The lifting boom of a glazing robot hangs on a 30 mm pivot pin that passes through two side cheeks, each 7.94 mm thick with a 40.4 mm hole. These rings let the thin cheeks carry the pin, which stays still in them and puts up to about 30 kN on one side when a pane is swung across. The pin's 42 mm head bears on the outer face and has a flat 18.5 mm from the axis; an M6 screw with a 10 mm head must stand beside that flat to stop the pin turning. Plan for 300 a year.

The cheek alone would give the pin less than 8 mm of bearing length. I turn a stepped ring from S355: a 40 mm spigot, 7.64 mm long, fills the cheek's hole, and a 9.53 mm flange lies outside. Together they offer about 16 mm between the chamfers, so 30,000 / (30 x 16.2) = 62 MPa.

The spigot also centres the ring for welding and ends 0.3 mm short of the cheek's inner face, so it cannot rub on the fixed bush beside it. The 88.9 mm flange puts the weld far from the bore and gives the pin's head a full seat.

A tapped M6 hole for the screw lies 23.6 mm from the axis, which sets the screw's head 0.1 mm off the flat. The 30 mm bore is finished in line with the opposite ring after welding. The spigot can sit 0.2 mm off the middle of the cheek's hole, so this boring can shift the axis by more than the 0.1 mm at the screw's head. The M6 hole is therefore drilled and tapped last, measured from the finished bore.

CAD program (build123d, mm):

```python
"""Pivot ring."""

import math
from build123d import *

T6 = 6.35
T8 = 7.94
T10 = 9.53
T13 = 12.7
T16 = 15.88
SIDE_PLAY = 0.8  # of a bushed boss in its welded fork
RING_D = 88.9
LEG_TUBE = 50.8
POST = 63.5
POST_WALL = T6
LUG_GAP = 28
OUTER_W = 88.9
INNER_W = 63.5
PIN = 20
TILT_EYE = 25
EYE_GAP = 40
YOKE_HALF = 60
BUSH_FLANGE = 1.5
CLEVIS_GAP = 2 * (YOKE_HALF + T16 + BUSH_FLANGE) + SIDE_PLAY
X, Y, Z = Vector(1, 0, 0), Vector(0, 1, 0), Vector(0, 0, 1)


def sin(a):
    return math.sin(math.radians(a))


def tan(a):
    return math.tan(math.radians(a))


def at(point, z=Z, x=None):
    """A place at that point, with its own z and x along the given ways."""
    return Location(Plane(origin=point, x_dir=x or (Y if abs(Vector(z).X) > 0.9 else X), z_dir=z))


def closed(runs):
    """The face inside a chain of (start, middle or None, end), whose gaps are straight."""
    edges = []
    for (a, middle, b), following in zip(runs, runs[1:] + runs[:1]):
        if middle is not None:
            edges.append(Edge.make_three_point_arc(a, middle, b))
        if (following[0] - b).length > 1e-6:
            edges.append(Edge.make_line(b, following[0]))
    face = Face(Wire(edges))
    return face if face.normal_at().Z > 0 else -face


def outline(*corners, bevel=False):
    """A face through corners (x, y) or (x, y, radius); with bevel the corners are chamfered."""
    points, runs = [Vector(c[0], c[1]) for c in corners], []
    for k, (corner, p) in enumerate(zip(corners, points)):
        r = corner[2] if len(corner) > 2 else 0
        u, v = (points[k - 1] - p).normalized(), (points[(k + 1) % len(points)] - p).normalized()
        half = math.degrees(math.acos(max(-1, min(1, u.dot(v))))) / 2
        if not r:
            runs.append((p, None, p))
        elif bevel:
            runs += [(p + u * r, None, p + u * r), (p + v * r, None, p + v * r)]
        else:
            runs.append((p + u * (r / tan(half)), p + (u + v).normalized() * (r / sin(half) - r), p + v * (r / tan(half))))
    return closed(runs)


def disc(d, x=0, y=0):
    return Pos(x, y) * Face(Wire.make_circle(d / 2))


def section(*points):
    """Half the section of a turned piece, through (diameter, z) or (diameter, z, chamfer)."""
    return Plane.XZ * outline(*[(p[0] / 2, *p[1:]) for p in points], bevel=True)


def holes(d, points, way=Z, depth=None):
    """Cuts holes at the points: right through along the way, or from each point to that depth."""
    faces = [at(Vector(p), way) * disc(d) for p in points]
    extrude(faces, amount=depth or 2000, both=not depth, mode=Mode.SUBTRACT)


PINS = {  # diameter, the width of what the pin goes through, and the wall under its head that it is pressed into
    "Reach pin": (PIN, OUTER_W + 2 * T8, T8), "Nose pin": (PIN, INNER_W + 2 * T10, T10),
    "Lever pin": (TILT_EYE, EYE_GAP + 2 * T8, T8), "Anchor pin": (TILT_EYE, INNER_W + 2 * T10, T10),
    "Leg pin": (PIN, LEG_TUBE + 1 + 2 * T10, T10), "Tiller pin": (12, POST, POST_WALL), "Strut pin": (8, POST, POST_WALL), "Strut foot pin": (8, LUG_GAP + 2 * T8, T8),
    "Load pin": (PIN, EYE_GAP + 2 * T13, 0), "Boom pin": (30, OUTER_W + 2 * T8 + 2 * T10, 0), "Tilt pin": (25, INNER_W + 2 * T10, 0), "Swing pin": (25, CLEVIS_GAP + 2 * T16, 0)}
KEEPER = 8.6


def keeper(name):
    return PINS[name][0] / 2 + KEEPER


with BuildPart() as ring:
    revolve(section((30, -T8 + 0.3, 0.5), (40, -T8 + 0.3, 0.5), (40, 0), (RING_D, 0), (RING_D, T10, 1.5), (30, T10, 0.5)), Axis.Z)
    holes(6, [(0, -keeper("Boom pin"))])

result = ring.part
```
